Left side member of a spraying drone's frame; 2,000 a year, outdoors. Datum: floor under the tank's middle; x right, y rearward, z up, with left and right as seen from in front of the nose.

- Crossbeams end at x −147, arm brackets start at −150. Centres (y, z): (−195, 472), (342, 418). Each: four M6 at ±28, ±15; 30 mm cable passage.
- Tank and battery need x above −122.
- Divider: M4 at y 162, z 403/427. Catches: M4 at y ±15, 221, 251, z 437. Aerial cable: 12 mm at (−128, 422).
- Top face z 500, x −136: M4 at y −266, −206, −188, 322, 396; M5 at 280; 12 mm cable at −236.
- Underside z 392, x −136: M5 at −220, −160, 238, 298; M4 at −118, −102; deck screws pass at −264, −236, 386, 402.
- Nose meets it at y −275, tail deck ends at 410.
- 12.5 mm cables on 5 mm mounts run along it.
- Rotors lift 320 N at y −650 and 797.

The rail joins everything and must leave the middle free. A channel opening inward does both: its web takes the arm joints, its flanges take the legs and covers, and the cables lie inside. One constant section suits extrusion in 6061-T6, sawn to 685 mm, drilled and painted.

The web is 3 mm and the flanges are 5 mm thick and 28 mm wide. At the tank's middle the front rotor gives at most 320 x 650 = 208 N m. Over a section modulus of about 18,100 mm³ that is 11.5 MPa, so the interfaces set the height, not strength.

Five millimetres of flange takes M4 and M5 threads directly. The web is too thin to tap, so the catches get 5.4 mm holes for clinch nuts. Inside, 25 mm of depth holds the 17.5 mm of mount and cable with room left before the tank.

The model, in CadQuery:

```python
"""Left rail."""

import cadquery as cq

RAIL_X, RAIL_IN, RAIL_WEB, RAIL_FLANGE = 150, 122, 3, 5
RAIL_BOTTOM, RAIL_TOP = 392, 500
RAIL_FRONT, RAIL_REAR = -275, 410
BEAM_HALF = RAIL_X - RAIL_WEB
FORK_BOLTS = [(y, z) for y in (-28, 28) for z in (-15, 15)]
CABLE_WAY = 30
NUT_HOLE = 5.4  # for a self-clinching nut M4, wherever the wall is too thin to tap
DIVIDER_Y = 162
DIVIDER_Z = 415
DIVIDER_PITCH = 24
CATCH_SCREW_Z = 437
CATCH_PITCH = 30
GUIDE_Y = 280
FRONT, REAR = -1, 1
ARM_Z = {FRONT: 472, REAR: 418}
BEAM_Y = {FRONT: -195, REAR: 342}
LEG_MID_Y = 39
SEAT_HALF = 229
SEAT_PITCH = 60
SEAT_SCREW_YS = [LEG_MID_Y + end * SEAT_HALF + s * SEAT_PITCH / 2 for end in (FRONT, REAR) for s in (-1, 1)]
FLANGE_X = (RAIL_X + RAIL_IN) / 2
REAR_EAR_Y = -188
MAST_Y = -236
MAST_PITCH = 60
WHIP_Y = -110
WHIP_PITCH = 16
COAX_HOLE = (-128, 422)
DECK_SCREW_YS, FLOOR_SCREW_YS, TAIL_SCREW_YS = (-264, -236), (386, 402), (322, 396)
BATTERY_Y = 236


def rail_holes():
    """(points, diameter) in the web (y, z), the top flange (y) and the bottom flange (y); 4 and 5 are tapped."""
    web = [([(BEAM_Y[end] + y, ARM_Z[end] + z) for end in BEAM_Y for y, z in FORK_BOLTS], 6.6),
           ([(BEAM_Y[end], ARM_Z[end]) for end in BEAM_Y], CABLE_WAY),
           ([(DIVIDER_Y, DIVIDER_Z + s * DIVIDER_PITCH / 2) for s in (-1, 1)], 4.5),
           ([COAX_HOLE], 12),
           ([(y + s * CATCH_PITCH / 2, CATCH_SCREW_Z) for y in (0, BATTERY_Y) for s in (-1, 1)], NUT_HOLE)]
    top = [([MAST_Y - MAST_PITCH / 2, MAST_Y + MAST_PITCH / 2, REAR_EAR_Y, *TAIL_SCREW_YS], 4), ([GUIDE_Y], 5), ([MAST_Y], 12)]
    bottom = [(SEAT_SCREW_YS, 5), ([WHIP_Y - WHIP_PITCH / 2, WHIP_Y + WHIP_PITCH / 2], 4), ([*DECK_SCREW_YS, *FLOOR_SCREW_YS], 4.5)]
    return web, top, bottom


def rail_section(side):
    """A channel that opens inward and carries the cables past tank and battery, in (x, z)."""
    low, high = RAIL_BOTTOM + RAIL_FLANGE, RAIL_TOP - RAIL_FLANGE
    corners = [(RAIL_IN, RAIL_BOTTOM), (RAIL_X, RAIL_BOTTOM), (RAIL_X, RAIL_TOP), (RAIL_IN, RAIL_TOP),
               (RAIL_IN, high), (BEAM_HALF, high), (BEAM_HALF, low), (RAIL_IN, low)]
    return [(side * x, z) for x, z in corners]


side = -1

web, top, bottom = rail_holes()
piece = (
    cq.Workplane("XZ", origin=(0, RAIL_REAR, 0))
    .polyline(rail_section(side))
    .close()
    .extrude(RAIL_REAR - RAIL_FRONT)
    .edges("|Y and (<X or (>X and (not >Z)))")
    .fillet(1)
    .edges("|Y and >X and >Z")
    .fillet(2)
)
for points, d in web:
    piece = piece.cut(
        cq.Workplane("YZ", origin=(side * RAIL_X, 0, 0)).pushPoints(points).circle(d / 2).extrude(RAIL_WEB)
    )
for flange, z in ((top, RAIL_TOP - RAIL_FLANGE), (bottom, RAIL_BOTTOM)):
    for ys, d in flange:
        piece = piece.cut(
            cq.Workplane("XY", origin=(0, 0, z))
            .pushPoints([(side * FLANGE_X, y) for y in ys])
            .circle(d / 2)
            .extrude(RAIL_FLANGE)
        )

result = piece
```
